Beside the turntable of a robot neck, slack cable could stray into the gap between the turning and the fixed parts. A guard on the turntable's left side has to keep it out. Measure from the neck's vertical axis and the turntable's top face: x left, y to the rear, z up.

- It mounts on the side face of a post, at x = 29, from y = 24 to y = 38. The face has M3 threads, 7 mm deep, at y = 34, z = 7 and z = 15.
- The turntable is 7 mm thick. The fixed pedestal lies 9 mm below its top face and must not be touched as the neck turns.
- The guard should reach forward past the axis to about y = −20.
- Hubs of the nodding axis come down to z = 23; stay below them.
- It should bear a 20 N knock at its front end.
- 20 a year.

A flat plate is enough, held only at its rear end. I cut it by laser from 6.35 mm 6061, countersink its two screw holes and anodise it black.

It runs from y = −24 to y = 39. The lower edge is level with the turntable's underside, at z = −7, which leaves 2 mm over the pedestal. At the post it rises to z = 22, just under the hubs, and the top edge slopes down toward the front.

A 20 N knock at the tip bends it where it leaves the post: 20 × 48 = 960 N mm, on a section about 29 mm high, 29 × 6.35² / 6 = 195 mm³, or 5 MPa. The thickness also buries the countersunk M3 heads, so the outside has nothing for a cable to catch on. Corners are rounded to 2 mm for the same reason. That rounds only the outline, and the laser leaves the long edges of both faces sharp enough to chafe a cable, so I break them by 0.5 mm all round before anodising.

The part in build123d (millimetres):

```python
"""Cable guard, drawn flat: x is the neck's y, y is its z, and z counts outward from the post's face at x = 29."""

from build123d import *

SINK_D = 6.8  # ISO 10642 M3
TABLE_BACK = 38
GUARD_T, GUARD_SCREWS = 6.35, [(TABLE_BACK - 4, z) for z in (7, 15)]
GUARD_OUTLINE = [(-24, -7), (39, -7), (39, 22), (22, 22), (-24, -1)]
Z = Vector(0, 0, 1)
FROM_BASE = (Align.CENTER, Align.CENTER, Align.MIN)


def pegs(starts, way, d, length, mode=Mode.ADD):
    with Locations(*[Plane(start, z_dir=way) for start in starts]):
        Cylinder(d / 2, length, align=FROM_BASE, mode=mode)


def holes(starts, way, d, depth):
    pegs(starts, way, d, depth, Mode.SUBTRACT)


def countersunk(starts, way, d, head, depth):
    holes(starts, way, d, depth)
    with Locations(*[Plane(start, z_dir=way) for start in starts]):
        Cone(head / 2, d / 2, (head - d) / 2, align=FROM_BASE, mode=Mode.SUBTRACT)


def level(points, z):
    return [(x, y, z) for x, y in points]


def prism(plane, outline, amount, radius=0):
    with BuildPart() as part:
        with BuildSketch(plane) as view:
            Polygon(*outline, align=None)
            if radius:
                fillet(view.vertices(), radius)
        extrude(amount=amount, dir=plane.z_dir)
    return part.part


with BuildPart() as guard:
    add(prism(Plane.XY, GUARD_OUTLINE, GUARD_T, 2))
    chamfer(guard.faces().filter_by(Axis.Z).edges(), 0.5)  # sharp from the laser, they would chafe a cable
    countersunk(level(GUARD_SCREWS, GUARD_T), -Z, 3.4, SINK_D, GUARD_T)

result = guard.part
```
